This part carries a gripper's piston force, 563 N pushing and 508 N pulling, to a 5 mm hardened cross pin that swings the jaws. Positions are in mm behind the housing's front face, with the piston fully forward; the stroke is 7.9 to the rear.

- Piston: socket of 10.02 bore, its floor at 43.5. An M5 countersunk screw comes through from behind and reaches 7.2 past that floor.
- Bronze bush, bore 10.02, from 27.8 to 35.8.
- Rubber lip seal for a 10 mm shaft, from 24.5 to 27.5.
- Housing hole of 10.1 from there to the front.
- Cross pin at 9.16, square to the axis. It must slip in by hand.
- The part is fitted from the front, through the seal, and must be held from the front while the screw is tightened. It may stand out by up to 8.
- Damp compressed air; 1,000 a year.

A lip seal and damp air want a smooth surface that does not rust, so the rod is stainless 303, turned and ground to 9.98 mm.

It is 49 long, which leaves 5.5 mm standing out of the front with the piston forward. Two flats, 8 across and 4 long, lie in that part for a spanner. They are parallel with the cross hole, so they also show the fitter how the hole is turned.

The rear end goes through the seal first and is tapered at 30° over 1 mm to spread the lip. The cross hole stays ahead of the seal at every point of the stroke, so it never cuts it. It is 5.03 for a slip fit and is countersunk on both sides to lead the pin in. The section left there is about 30 mm², and 563 N gives only 19 MPa. The M5 thread is 8.5 deep for the screw's 7.2.

The part in build123d (millimetres):

```python
"""Rod. z runs to the rear and is 0 at the rod's rear end, 43.5 behind the housing's front face with the piston forward and the jaws open."""

import math
from build123d import *

INCH = 25.4
LEAD_IN = 0.4  # chamfer at the mouth of a fit
SEAL_RAMP = math.tan(math.radians(30))  # slope of the taper at the rod's rear end
DRILL_POINT = 140
PIVOT_X, PIVOT_Y = 0.3 * INCH, 0.9 * INCH
CAM_X = 7.4
OPEN = 15


def drive_pin_x(swing):
    """Where the drive pin stands on the axis when the jaws have swung so far."""
    turn = math.radians(swing)
    return PIVOT_X + (CAM_X - PIVOT_Y * math.sin(turn)) / math.cos(turn)


DRIVE_HOLE_D = 5.03
FLOOR_X = 36
BUMPER_T = 2
SOCKET_Z = 5.5  # the floor on which the rod's end bears
PISTON_OPEN_X = FLOOR_X + BUMPER_T
SCREW_D = 5
SCREW_CLEAR = 5.5
ROD_D, ROD_L, ROD_TAPER = 9.98, 49, 1  # 10 f7
ROD_DRILL, ROD_THREAD_DEPTH, ROD_DRILL_DEPTH = 4.2, 8.5, 10.5
ROD_PIN_Z = drive_pin_x(OPEN) - (PISTON_OPEN_X + SOCKET_Z)
ROD_PIN_SINK = 6.8
ROD_FLATS, ROD_FLAT_L = 8, 4  # spanner flats, parallel with the cross hole; they stand out of the body with the jaws open


def point_length(d):
    """Length of a drill's cone."""
    return d / 2 / math.tan(math.radians(DRILL_POINT / 2))


def blind_hole(d, depth, drill, drill_depth, sink, flat=False):
    """A countersunk hole, tapped or reamed to depth, that ends flat or in its drill's point. It runs down from z = 0."""
    with BuildPart(mode=Mode.PRIVATE) as hole:
        with BuildSketch(Plane.XZ):
            Polygon((0, 0), (0, -drill_depth - (0 if flat else point_length(drill))), (drill / 2, -drill_depth), (drill / 2, -depth),
                    (d / 2, -depth), (d / 2, (d - sink) / 2), (sink / 2, 0), align=None)
        revolve(axis=Axis.Z)
    return hole.part


thread = blind_hole(SCREW_D, ROD_THREAD_DEPTH, ROD_DRILL, ROD_DRILL_DEPTH, SCREW_CLEAR)
r = ROD_D / 2
with BuildPart() as rod:
    with BuildSketch(Plane.XZ):  # the rear end is tapered to pass the seal
        Polygon((0, 0), (0, -ROD_L), (r - LEAD_IN, -ROD_L), (r, LEAD_IN - ROD_L), (r, -ROD_TAPER), (r - ROD_TAPER * SEAL_RAMP, 0), align=None)
    revolve(axis=Axis.Z)
    add(thread, mode=Mode.SUBTRACT)
    with Locations(*[Location((side * r, 0, ROD_PIN_Z), (0, side * 90, 0)) for side in (-1, 1)]):
        CounterSinkHole(DRIVE_HOLE_D / 2, ROD_PIN_SINK / 2, counter_sink_angle=90)
    with BuildSketch(Plane.XY.offset(-ROD_L)):  # spanner flats
        Circle(ROD_D)
        Rectangle(2 * ROD_D, ROD_FLATS, mode=Mode.SUBTRACT)
    extrude(amount=ROD_FLAT_L, mode=Mode.SUBTRACT)

result = rod.part
```
